Loose 2 mm rollers run in vee raceways between a gripper's finger and its rail; this plate closes one end of a finger so that they stay in. The finger's end face is 8.98 mm wide and 5.8 mm high. Measured from its lower edge and middle, the roller rows lie 1.8 mm up and 5 mm either side, and two M1.6 threads lie 2.6 mm up and 2.5 mm either side. The rail's channel walls stand 5.15 mm from the middle, and its 90 degree vees narrow outward from there. When the fingers close, only 2.2 mm remains between two facing ends, each with its plate and fixings. The rollers push only lightly. Four per gripper, 6,000 a year, with grease and some damp.

At 6,000 a year a small piercing and blanking tool pays, so the plate is stamped from 304 strip and then countersunk in a jig.

Two facing plates share 2.2 mm. At 0.8 mm each they leave 0.6 mm between them. The screw heads must not use that gap. The screws are therefore M1.6 x 2.5 with the small No. 0 head of JCIS 10-70, 2.4 mm across and 0.5 mm high, and 90 degree countersinks, 2.8 mm across, put the heads 0.1 mm below the surface. An ordinary M1.6 countersunk head, 3 mm across, would stand proud.

The plate is 8.8 mm wide, just inside the finger's flanks. An ear on each side reaches 5.45 mm from the middle, 0.45 mm past the centre of its roller row, so no roller can pass. The ears enter the rail's vees but must never touch the ground flanks: they are 1.7 mm wide with rounded tips, which leaves about 0.4 mm.

The part in FreeCAD (millimetres):

```python
"""End plate; z = 0 is the face that lies on the finger.

The ..._AT sizes are heights on a scale that has the finger's lower edge at 50.2.
"""

import math

import FreeCAD as App
import Part
from FreeCAD import Vector

RACE_AT = 52
PLATE_T, PLATE_L, PLATE_FROM_AT, PLATE_TO_AT, PLATE_R = 0.8, 8.8, 50.5, 55.2, 0.4
EAR_W, EAR_TIP_Y, EAR_ROOT_R = 1.7, 5.45, 0.2
SCREW_Y, SCREW_AT, PLATE_SINK_D = 2.5, 52.8, 2.8
PLATE_HOLE_D = 1.8
SIDES = (1, -1)


def plate_outline():
    """Corners of an end plate as (x, y, radius), about the middle between its screws."""
    back, front, ear = PLATE_FROM_AT - SCREW_AT, PLATE_TO_AT - SCREW_AT, RACE_AT - SCREW_AT
    ear_r = EAR_W / 2 - 0.05
    half = [(PLATE_L / 2, back, PLATE_R), (PLATE_L / 2, ear - EAR_W / 2, EAR_ROOT_R), (EAR_TIP_Y, ear - EAR_W / 2, ear_r),
            (EAR_TIP_Y, ear + EAR_W / 2, ear_r), (PLATE_L / 2, ear + EAR_W / 2, EAR_ROOT_R), (PLATE_L / 2, front, PLATE_R)]
    return half + [(-x, y, r) for x, y, r in reversed(half)]


def rounded_face(corners):
    """Face with rounded corners from (x, y, radius); all corners are square."""
    points = [Vector(x, y, 0) for x, y, _ in corners]
    arcs = []
    for i, (_, _, r) in enumerate(corners):
        p = points[i]
        to_last = (points[i - 1] - p).normalize()
        to_next = (points[(i + 1) % len(points)] - p).normalize()
        middle = p + (to_last + to_next) * (r * (1 - math.sqrt(0.5)))
        arcs.append((p + to_last * r, middle, p + to_next * r))
    edges = []
    for i, (start, middle, end) in enumerate(arcs):
        edges.append(Part.LineSegment(arcs[i - 1][2], start).toShape())
        edges.append(Part.Arc(start, middle, end).toShape())
    return Part.Face(Part.Wire(edges))


plate = rounded_face(plate_outline()).extrude(Vector(0, 0, PLATE_T))
for j in SIDES:
    hole = Part.makeCylinder(PLATE_HOLE_D / 2, PLATE_T + 2, Vector(j * SCREW_Y, 0, -1))
    # 90 degree countersink: the cone is as high as its radius
    sink_r = PLATE_SINK_D / 2
    sink = Part.makeCone(0, sink_r, sink_r, Vector(j * SCREW_Y, 0, PLATE_T - sink_r))
    plate = plate.cut(hole).cut(sink)

result = plate
Part.show(result)
```
